- The rod of an air cylinder joins piston to head and houses a damper cartridge. Heights run from the piston's shoulder.
- Piston: male M40 x 1.5 to 16, then a 35.9 mm boss to 34 with an O-ring 32 x 2 at 23 to 26.
- Cartridge: 35.95 mm, inserted from the top; its 39 mm collar rests on the rod's end at 120.
- Head: female M45 x 1.5 from 105 to 120, and a 50 mm pilot from 98 to 105. It is tightened to 430 N m, and the ground outside must not be gripped.
- Bush and seals for 50 f7. Fully out, the bush's upper edge is at 41.
- Load: 6,000 N sideways at 195.
- Conveyor dust and moisture, no rust on the running surface.
- 1,500 a year.

A 50 mm outside and a 36 mm cartridge inside make this a tube. I turn it from 420 stainless tube, temper it to 32 HRC and grind the outside to 49.96 mm and the bore to 36 mm.

At the bush's edge the bending is 6,000 × 154 = 924 N m, which gives 103 MPa. The weakest place is the 42.8 mm relief under the head's thread: 6,000 × 90 / 3,844 mm³ = 140 MPa, before preload. The ground diameter runs to 1.5 mm short of the shoulder at 105, so the head's pilot has a true seat and shares the bending with the thread.

Six round flutes, 6 mm deep, are cut into the bore's upper end. A splined key in them holds the rod against 430 N m without touching the ground surface. At the lower end a cone narrows the bore to 36 mm, so the piston's O-ring slides in without being cut.

The model, in build123d:

```python
"""Piston rod."""

from build123d import *

EDGE = 0.5  # broken edges and lead-ins
ROD_D = 50
STROKE = 40
LIFTED = 2  # as drawn, the rod stands this far above its lower stop
FLANGE_T = 19
SPIGOT_L = 36
SPIGOT_END = -FLANGE_T - SPIGOT_L
BARREL_L = 151
CAP_SUNK = 15
CAP_L = 27
CAP_Z = -FLANGE_T - BARREL_L + CAP_SUNK
PISTON_Z = CAP_Z + CAP_L + LIFTED
PISTON_T = SPIGOT_END - (CAP_Z + CAP_L) - STROKE
BOSS_THREAD = 40
BOSS_THREAD_L = 16
HOLDER_Z = 17
BASE_T = 10
NECK_THREAD = 45
HUB_L = 12
HUB_PILOT = 7
ROD_Z = PISTON_Z + PISTON_T
ROD_L = HOLDER_Z + BASE_T - ROD_Z
ROD_SHOULDER = HOLDER_Z - HUB_L + HUB_PILOT - ROD_Z
ROD_FIT_D, ROD_BORE = 49.96, 36  # f7 and H8
NECK_RELIEF = (42.8, ROD_SHOULDER, 3)
ROD_RELIEF = (40.4, BOSS_THREAD_L, 3)
FLUTE_COUNT, FLUTE_R, FLUTE_D, FLUTE_DEPTH = 6, 16.5, 6, 6  # for the splined key that holds the rod while piston and holder are screwed on


def half_section(points):
    with BuildSketch(Plane.XZ) as section:
        with BuildLine():
            Polyline([(d / 2, z) for d, z in points], close=True)
        make_face()
    return section.sketch


def groove_section(groove, to_d):
    d, z, width = groove
    return half_section([(d, z), (to_d, z), (to_d, z + width), (d, z + width)])


ROD_OUTSIDE = [(NECK_THREAD - 2, ROD_L), (NECK_THREAD, ROD_L - 1), (NECK_THREAD, ROD_SHOULDER), (ROD_FIT_D - 1, ROD_SHOULDER),
               (ROD_FIT_D, ROD_SHOULDER - 1.5), (ROD_FIT_D, EDGE), (ROD_FIT_D - 2 * EDGE, 0)]
ROD_INSIDE = [(BOSS_THREAD + 1, 0), (BOSS_THREAD, EDGE), (BOSS_THREAD, BOSS_THREAD_L + ROD_RELIEF[2]),
              (ROD_BORE + 1.5, BOSS_THREAD_L + ROD_RELIEF[2]), (ROD_BORE, BOSS_THREAD_L + ROD_RELIEF[2] + 2.5), (ROD_BORE, ROD_L - EDGE),
              (ROD_BORE + 2 * EDGE, ROD_L)]

with BuildPart() as rod:
    revolve(half_section(ROD_OUTSIDE + ROD_INSIDE), Axis.Z)
    revolve(groove_section(NECK_RELIEF, ROD_D), Axis.Z, mode=Mode.SUBTRACT)
    revolve(groove_section(ROD_RELIEF, ROD_BORE), Axis.Z, mode=Mode.SUBTRACT)
    with Locations((0, 0, ROD_L)):
        with PolarLocations(FLUTE_R, FLUTE_COUNT):
            Hole(FLUTE_D / 2, FLUTE_DEPTH)

result = rod.part
```
